- Job: closes the top of a small gripper head, so that weld spatter can't fall into its linkage.
- Datum: centre of the head's top face, which is 44 square.
- A slot 18 wide crosses that face from side to side along x.
- Two M3 threads, 6.5 deep, wait at y = ±14.
- The jaws leave the head through its sides. Level with the cover they pass at least 6 outside the head, and they swing only outward.
- The jaws' gripping ends pass at least 16 above the head, so up to 15 of height is free.
- It carries no load but must wipe clean.
- 300 a year.

The cover only has to bridge an 18 slot, so a flat plate does it: 44 square like the head, in 6061-T6. It stays within the head's outline, so the jaws clear it throughout their swing.

Wiping clean means no standing screw heads. I use countersunk M3 x 8 at y = ±14, on the solid metal either side of the slot. Their countersinks are 6.9 wide and about 1.75 deep. In a 3 mm plate that leaves 1.25 of straight hole under the cone, and 5 of the screw for the thread.

The corners are rounded at 6. With 300 a year, I mill outline, holes and countersinks in one clamping, then tumble the cover.

The model, in build123d:

```python
"""Top cover 25."""

import math
from types import SimpleNamespace
from build123d import *

CLEAR = {3: 3.4, 4: 4.5, 5: 5.5, 6: 6.6, 8: 9, 10: 11}
OVER_CENTRE = 0.5
BIG = SimpleNamespace(
    name="40", bore=40, stroke=21, side=54, corner=4, barrel_h=68, neck_side=54, neck_h=32, spigot=5, boss_d=22, stop_z=-45, ports=(-41, -88), well_d=30, well_z=-92,
    tie=5, tie_at=20.5, tie_l=100, tie_sink=10, dowels=[(-8, -18), (8, -18)],
    piston_h=18, ring=35.5, cord=2.5, groove_d=35.8, groove_w=3.3, band_w=4, rod=10, thread=8, eye_thread=6, stud=10, seal=(18, 5), bush=15,
    head_side=54, head_h=68, slot=20, slot_r=5, pivot=(11, 54), drop=14, link=20, link_t=6, side_t=4, pin=8, hub_r=7.5, eye_r=7, fork=(8, 10.5, 16.5),
    guide_l=50, shoe=(12, 14, 4), overrun=4.5, shaft=8, shaft_l=40, series="HN", bearing=(12, 8), needles=19, washer=14,
    face_screw=4, face_holes=[(-14, 7), (14, 7), (-13, 41), (-8, 64), (8, 64)], plate_w=46, cover_y=19, guard_w=40, sill=28, gap=0.6, newtons=750)
SMALL = SimpleNamespace(
    name="25", bore=25, stroke=18, side=42, corner=3, barrel_h=54, neck_side=48, neck_h=24, spigot=4, boss_d=16, stop_z=-34, ports=(-31, -70.5), well_d=18, well_z=-73.5,
    tie=4, tie_at=14, tie_l=80, tie_sink=6, dowels=[(0, -16), (0, 16)],
    piston_h=14, ring=21.5, cord=2, groove_d=21.7, groove_w=2.7, band_w=2.5, rod=8, thread=6, eye_thread=5, stud=8, seal=(14, 4), bush=12,
    head_side=44, head_h=80, slot=18, slot_r=4, pivot=(9, 58), drop=13, link=17, link_t=5, side_t=3, pin=5, hub_r=6, eye_r=5, fork=(6, 8.5, 14),
    guide_l=40, shoe=(9, 10, 3), overrun=2.5, shaft=6, shaft_l=36, series="HK", bearing=(10, 9), needles=12, washer=12,
    face_screw=4, face_holes=[(-7, 20), (7, 20), (0, 64)], plate_w=38, cover_y=14, guard_w=38, sill=37, gap=0.8, newtons=290)
for size in (BIG, SMALL):
    size.tail = (math.sqrt(size.link**2 - OVER_CENTRE**2), size.pivot[1] - size.drop)  # the lever's link pin, closed
    size.pin_z = size.tail[1] + OVER_CENTRE  # the rod's pin, closed
    size.open_z = size.pin_z - size.stroke
    size.piston_thread = size.stud + 1.5
    size.lever_t = size.slot - 2.1
    size.bottom = -size.neck_h - size.barrel_h
    size.ties = [(x * size.tie_at, y * size.tie_at) for x in (-1, 1) for y in (-1, 1)]
SINGLE = SimpleNamespace(**{**vars(BIG), "link_t": 10, "side_t": 0, "gap": 0.5})  # one arm: one wide link, and rollers that take its thrust
HEAVY = SimpleNamespace(**{**vars(SINGLE), "shaft": 10, "shaft_l": 45, "bearing": (14, 10), "needles": 23, "washer": 16, "gap": 0.3})  # a single arm bears 120 N m, 9.9 kN on its shaft
BIG.spanner, SMALL.spanner = (4, 12), (2.5, 10)  # two holes for a pin spanner under the piston: diameter, and distance from the axis
COVER_T = 3
COVER_SINK = 6.9
BAR_T = 10
TIP_H = 9.6
SHIM_T = 1
for size in (BIG, SMALL, HEAVY):
    size.reach = size.gap / 2 + TIP_H + BAR_T + SHIM_T  # from the middle of the panel to a bar's seat


def block(side, corner, z, height):
    """A square body with round corners, from z upward."""
    with BuildSketch(Plane.XY.offset(z)) as sketch:
        RectangleRounded(side, side, corner)
    extrude(sketch.sketch, amount=height)


s = SMALL

with BuildPart() as part:
    block(s.head_side, 2 * s.corner, 0, COVER_T)
    with Locations(*[(0, y, COVER_T) for y in (-s.cover_y, s.cover_y)]):
        CounterSinkHole(CLEAR[3] / 2, COVER_SINK / 2, counter_sink_angle=90)

result = part.part
```
